Two circuit boards stand one above the other round a motor shaft. During assembly the rotor is pushed down through both, a 22 mm ball bearing leading. Afterwards loose leads lie between the boards and must never touch the turning shaft.

Heights are from the lower board's top face.

- The upper board's insulating film begins at 20 mm. Both boards have a 23 mm hole on the axis.
- Three hexagonal standoffs, 5.5 mm across flats, join the boards at radius 28.5, at 68°, 205° and 292°. They may be used for centring.
- The bearing must be led from the upper hole through the lower one without catching.
- Keep within 30 mm diameter, except toward the standoffs.
- Insulating, and good for 100 °C. The shaft turns at 3,900 rpm.
- 3,000 a year.

One tube can do both jobs if it is also a funnel. Its bore is 23.5 mm at the upper end, wider than the board's hole, and narrows to 22.5 at the lower end, which leaves the bearing 0.25 mm a side. That slope is 1.5°, so it serves as the mould's draft as well.

I mould it in PA6-GF30, which insulates and stays stiff at 100 °C. The wall goes from 1.2 mm at the mouth to 1.0 at the foot, and the piece is 19.8 long, so the boards never clamp it.

Three arms, 5 wide and 1.2 thick, reach out at the mouth and end in hollows of 3.25 mm radius. These clear the corners of the standoffs by under 0.1 mm and so centre the tube. The standoffs are unevenly spaced, so with its mouth up it fits at one angle only. With the arms at the mouth, the mould parts there and needs no slides.

The part in CadQuery (millimetres):

```python
"""Shaft guard. A funnel between the two boards, mouth at z = 0: it leads the rear bearing to its seat, and keeps the leads off the shaft."""

from math import radians, tan
import cadquery as cq

DRAFT_OUT = 1.5
REAR_BEARING = (8, 22, 7, 12.5)
POST_R = 28.5
POST_D = 6.5
POST_ANGLES = (68, 205, 292)
SPACER_L = 20
GUARD_WALL = 1.2
SHAFT_GUARD_BORE, SHAFT_GUARD_L, SHAFT_GUARD_ARM = REAR_BEARING[1] + 0.5, SPACER_L - 0.2, 5

foot = SHAFT_GUARD_BORE / 2
mouth = foot + SHAFT_GUARD_L * tan(radians(DRAFT_OUT))


def cone(bottom_radius, top_radius, height):
    return (
        cq.Workplane("XZ")
        .polyline([(0, 0), (bottom_radius, 0), (top_radius, height), (0, height)])
        .close()
        .revolve(360, (0, 0), (0, 1))
    )


arm = (
    cq.Workplane("XY")
    .center((POST_R - 1) / 2, 0)
    .rect(POST_R - 1, SHAFT_GUARD_ARM)
    .extrude(GUARD_WALL)
    .cut(cq.Workplane("XY").center(POST_R, 0).circle(POST_D / 2).extrude(GUARD_WALL))
)

guard = cone(mouth + GUARD_WALL, foot + GUARD_WALL - 0.2, SHAFT_GUARD_L)
for angle in POST_ANGLES:  # three arms centre it between the spacers; it is fitted turned over
    guard = guard.union(arm.rotate((0, 0, 0), (0, 0, 1), -angle))
guard = guard.cut(cone(mouth, foot, SHAFT_GUARD_L))

result = guard
```
